- Holds the rotating nut of a robot's vertical ball screw shaft, and is the shaft's lower end stop.
- Datum: the arm's seat on the shaft's axis, z up.
- Arm: three M5 threads at radius 44.5, at 0° and ±105°.
- Nut bearing: flange Ø72 from z 0 to 6, which bears upward; ring Ø56 up to z 21; six M4 threads on Ø64, the first at 30°, reached from above.
- The nut, Ø43.5, turns inside and ends at z 47.5. Nothing may touch it.
- Shaft Ø25. A second nut below fixes its line, and the two must end up aligned.
- The stop is a soft ring, Ø36, that lands at z 54.
- Loads: 900 N either way along the shaft. A full fall of the payload is 22 J, estimated at 11 kN on the stop.
- Yearly need 1,000.

The nut's seat must be square to the foot, so I turn the part in 6061-T6 and cut both in one chucking. A Ø56 bore centres the bearing, and its flange sits in a recess 6 mm deep.

There is no spigot to the arm. A second fixed centre would fight the lower nut. The three holes are Ø5.8 for M5 screws, so the carrier floats 0.4 mm each way until the shaft has been run through its stroke, and is then tightened.

The Ø100 foot is 10 mm thick. A Ø76 hub, 25 mm high, takes the six M4 screws from above.

Over the nut stands a bell, Ø54 outside and Ø46 inside, with a 5 mm roof. It clears the turning nut by 1.25 mm at the side and 1.5 mm on top. The stop ring lands on this fixed roof, so a fall presses the carrier onto the arm and never rubs on the nut.

The model, in CadQuery:

```python
"""Screw nut carrier."""

import math
import cadquery as cq


def polar(radius, *angles):
    return [(radius * math.cos(math.radians(a)), radius * math.sin(math.radians(a))) for a in angles]


def circle_of(diameter, count, first=0):
    return polar(diameter / 2, *(first + 360 * k / count for k in range(count)))


CLEAR = {3: 3.4, 4: 4.5, 5: 5.5, 6: 6.6, 8: 9}
LEAD_IN = 0.5  # chamfer on seats and spigots
NUT_RING = 56
NUT_FLANGE = 72
NUT_CIRCLE = 64
NUT_FLANGE_FROM, NUT_FLANGE_T, NUT_RING_LENGTH = 7.5, 6, 21
SCREW_NUT_LENGTH = 55
J3_BELT_WIDTH, J3_BELT_Z = 15, 38
BELT_FLOAT = 1
PULLEY_RECESS = 4
DECK = 50
CARRIER_AT = polar(44.5, 0, 105, -105)
SCREW_NUT_Z = J3_BELT_Z + J3_BELT_WIDTH / 2 + BELT_FLOAT - PULLEY_RECESS
CARRIER_D, CARRIER_T, CARRIER_HUB, CARRIER_HUB_TOP = 100, 10, 76, 25
BELL_D, BELL_BORE, BELL_MOUTH, BELL_ROOF = 54, 46, 27, 5
CARRIER_SEAT = SCREW_NUT_Z + NUT_FLANGE_FROM + NUT_FLANGE_T - DECK
CARRIER_RING_END = CARRIER_SEAT - NUT_FLANGE_T + NUT_RING_LENGTH + 0.5
BELL_TOP = SCREW_NUT_Z + SCREW_NUT_LENGTH - DECK + 1.5 + BELL_ROOF
CARRIER_HOLE = 5.8  # ISO 273 coarse
FLANGE_SEAT = NUT_FLANGE + 1

CARRIER_OUTSIDE = [(BELL_D - 2 * LEAD_IN, BELL_TOP), (BELL_D, BELL_TOP - LEAD_IN), (BELL_D, CARRIER_HUB_TOP), (CARRIER_HUB - 2 * LEAD_IN, CARRIER_HUB_TOP), (CARRIER_HUB, CARRIER_HUB_TOP - LEAD_IN),
                   (CARRIER_HUB, CARRIER_T), (CARRIER_D - 2 * LEAD_IN, CARRIER_T), (CARRIER_D, CARRIER_T - LEAD_IN), (CARRIER_D, LEAD_IN), (CARRIER_D - 2 * LEAD_IN, 0)]  # diameter and z
CARRIER_INSIDE = [(FLANGE_SEAT + 2 * LEAD_IN, 0), (FLANGE_SEAT, LEAD_IN), (FLANGE_SEAT, CARRIER_SEAT),
                  (NUT_RING + 2 * LEAD_IN, CARRIER_SEAT), (NUT_RING, CARRIER_SEAT + LEAD_IN), (NUT_RING, CARRIER_RING_END),
                  (BELL_BORE, CARRIER_RING_END), (BELL_BORE, BELL_TOP - BELL_ROOF), (BELL_MOUTH, BELL_TOP - BELL_ROOF), (BELL_MOUTH, BELL_TOP)]

carrier = (
    cq.Workplane("XZ")
    .polyline([(d / 2, z) for d, z in CARRIER_OUTSIDE + CARRIER_INSIDE])
    .close()
    .revolve(360, (0, 0), (0, 1))
)

carrier_holes = cq.Workplane("XY").pushPoints(CARRIER_AT).circle(CARRIER_HOLE / 2).extrude(CARRIER_T)
nut_holes = (
    cq.Workplane("XY", origin=(0, 0, CARRIER_SEAT))
    .pushPoints(circle_of(NUT_CIRCLE, 6, 30))
    .circle(CLEAR[4] / 2)
    .extrude(CARRIER_HUB_TOP - CARRIER_SEAT)
)

result = carrier.cut(carrier_holes).cut(nut_holes)
```
